Each wheel of a toy robot turns on its own short axle, driven by a gear inside a narrow case. Distances run outwards from the case's inner side.
- Two bushes, bore 3.2 mm: from -1.0 to 2.4 mm, and from 11.6 to 15.0 mm. Their flanges face each other and take the end thrust.
- Gear: bore 2.95 mm, from 7.2 to 11.4 mm, pressed on from outside. It must not turn or move inwards.
- Another gear's rim turns 2.2 mm from the axle's centre, between 4.7 and 6.5 mm. It is in place before the axle, which goes in from outside with its own gear on.
- Wheel: a socket 2.25 mm square from 23.5 to 29.5 mm, and two sprung barbs, their tips 2.4 mm apart, at 18.2 to 18.6 mm. It comes off by hand.
- Loads at 26.8 mm: 12.5 N, or 50 N with a hand right over the wheel; 0.15 N m if the wheel is held.
- 40,000 a year, indoors.

At 40,000 a year, heading from wire beats turning: the steps are formed by blows, with next to no waste. The steel is C10C, zinc plated, 3 mm in the bushes and 32 mm long.

A collar of 4.4 mm runs 0.2 mm from the inner bush's flange. On the way in it has no room to spare at the other gear's rim, and gets by on the 0.1 mm that the bush leaves on each side. Next to it a 3.8 mm shoulder carries on to the gear, which is pressed home against it, and clears the other gear's rim by 0.3 mm. Collar and gear together hold the axle endwise between the flanges. A knurl, rolled on after heading, keeps the gear from turning.

The outer 6 mm is a 2.2 mm square that drives the wheel and still passes through gear and bush. A groove, 2.4 mm across and 1.3 mm wide, takes the barbs.

The groove is the weakest section: 12.5 N x 9.3 mm / 1.36 mm³ = 85 MPa. With 50 N over one wheel it is about 340 MPa, which is to be tested.

The part in CadQuery (millimetres):

```python
"""Axle, from its inner end, which lies at -2.5 mm in the brief. The knurl under the gear, 3.15 mm across, is drawn plain."""

import cadquery as cq

LEAD_IN = 0.3
HUB_GAP = 0.7
AXLE_D = 3
AXLE_L = 32
SQUARE = 2.2
SQUARE_D = 2.8
SQUARE_L = 6
NECK_D, NECK_W, NECK_IN = 2.4, 1.3, 0.3  # a rolled groove in the axle, so far inside the hub's boss
THRUST_D, THRUST_T = 4.4, 0.8  # a collar that passes the second gear and bears on the inner bush, as the output gear does on the outer one
SHOULDER_D = 3.8  # the output gear is pressed home against it, and takes the pull on a wheel from it
OUTPUT_FACE = 4.2  # the gear's width
END_PLAY = 0.2
BOX_W = 14
BOX_WALL = 1.6
BEARING_OUT = 2.5
FLANGE_T = 0.8
OUTPUT_Z = BOX_W - BOX_WALL - FLANGE_T - END_PLAY - OUTPUT_FACE
THRUST_AT, SHOULDER_AT = BEARING_OUT + BOX_WALL + FLANGE_T + END_PLAY, BEARING_OUT + OUTPUT_Z  # from the axle's inner end, as are the next two
HUB_AT, SQUARE_AT = BOX_W + 2 * BEARING_OUT + HUB_GAP, AXLE_L - SQUARE_L


def axle_profile():
    """Half the axle's section, from its inner end to the tip that takes the wheel, without groove and flats."""
    r, collar, shoulder, tip, back = AXLE_D / 2, THRUST_D / 2, SHOULDER_D / 2, SQUARE_D / 2, THRUST_AT + THRUST_T
    return [(0, 0), (r - LEAD_IN, 0), (r, LEAD_IN), (r, THRUST_AT), (collar, THRUST_AT), (collar, back), (shoulder, back), (shoulder, SHOULDER_AT), (r, SHOULDER_AT),
            (r, SQUARE_AT - LEAD_IN), (tip, SQUARE_AT), (tip, AXLE_L - 0.5), (tip - 0.5, AXLE_L), (0, AXLE_L)]


groove = cq.Workplane("XY").workplane(offset=HUB_AT + NECK_IN).circle(AXLE_D).circle(NECK_D / 2).extrude(NECK_W)
flats = cq.Workplane("XY").workplane(offset=SQUARE_AT).circle(AXLE_D).rect(SQUARE, SQUARE).extrude(SQUARE_L)

axle = (
    cq.Workplane("XZ")
    .polyline(axle_profile())
    .close()
    .revolve(360, (0, 0, 0), (0, 1, 0))
    .edges("%CIRCLE")
    .edges(cq.selectors.RadiusNthSelector(-1))
    .fillet(0.2)
    .cut(groove)
    .cut(flats)
)

result = axle
```
